Design the support for the inner bearing of a pinion shaft. The outer bearing sits in a gear housing, and the two must be in line.

Datum: the pinion's axis, and the face of a 1 mm cover sheet that lies on the housing. The bearing is a 6802 (15 x 24 x 5 mm), sealed on both sides, with its outer face level with the cover. The housing offers two 3 mm dowels, 18 mm either side of the axis and 4 mm below it, and two M4 threads, 13.5 mm either side and 13.5 mm above. The cover has holes for all four.

The part stands between two uprights that leave a gap of 48 mm, centred on the axis. A coupling of 30 mm diameter begins 10 mm from the cover. At peak torque the teeth push with 700 N, and this bearing takes about half. Grease on one side, road dirt on the other. One needed.

Alignment decides this part, so the seat and both dowel holes are milled in one set-up, from 6061-T6 plate. The back is faced in a second.

The outline is a 50 mm circle cut to 44 mm wide, which leaves 2 mm to each upright. It is 7 mm thick: 5 mm of seat and a 2 mm shoulder with a 21 mm bore, so the bearing can't move toward the coupling. That leaves 3 mm to the coupling's face.

The seat is bored 23.98 mm for a light press, with a 0.5 mm lead-in. At 350 N it sees 350 / (24 x 5) = 2.9 MPa.

The screw holes are 4.5 mm, so the M4 screws only clamp and the dowels alone set the position. In shear each dowel carries 175 N, or 25 MPa. Nearly 5 mm of metal remains between the seat and every hole.

CAD program (CadQuery, mm):

```python
"""Pinion carrier. Dowelled to the left housing, between the uprights, it holds the pinion's inner bearing in line with the outer one."""

import cadquery as cq

M4_HOLE = 4.5
LEAD_IN = 0.5
SEAT_PRESS = 0.02
PINION_BEARING = (15, 17.9, 24, 5)
CARRIER_W, CARRIER_T, CARRIER_SCREW, CARRIER_DOWEL, DOWEL, LOBE_D = 44, 7, (13.5, 13.5), (18, -4), (3, 16), 50
SIDES = (-1, 1)

CARRIER_SEAT = (PINION_BEARING[2] - SEAT_PRESS, PINION_BEARING[3], 21)
CARRIER_SCREWS, CARRIER_DOWELS = ([(s * x, y) for s in SIDES] for x, y in (CARRIER_SCREW, CARRIER_DOWEL))


def seat_bore(seat, depth, bore, bore_depth):
    """The stepped bore of a bearing seat, with its lead-in at z = 0."""
    return (
        cq.Workplane("XZ")
        .polyline([
            (0, 0),
            (seat / 2 + LEAD_IN, 0),
            (seat / 2, LEAD_IN),
            (seat / 2, depth),
            (bore / 2, depth),
            (bore / 2, bore_depth),
            (0, bore_depth),
        ])
        .close()
        .revolve(360, (0, 0), (0, 1))
    )


body = (
    cq.Workplane("XY")
    .circle(LOBE_D / 2)
    .extrude(CARRIER_T)
    .intersect(cq.Workplane("XY").rect(CARRIER_W, 2 * LOBE_D).extrude(CARRIER_T))
    .edges("|Z")
    .fillet(5)
)

result = (
    body.faces(">Z")
    .workplane(origin=(0, 0, CARRIER_T))
    .pushPoints(CARRIER_DOWELS)
    .hole(DOWEL[0])
    .faces(">Z")
    .workplane(origin=(0, 0, CARRIER_T))
    .pushPoints(CARRIER_SCREWS)
    .hole(M4_HOLE)
    .cut(seat_bore(*CARRIER_SEAT, CARRIER_T))
)
```
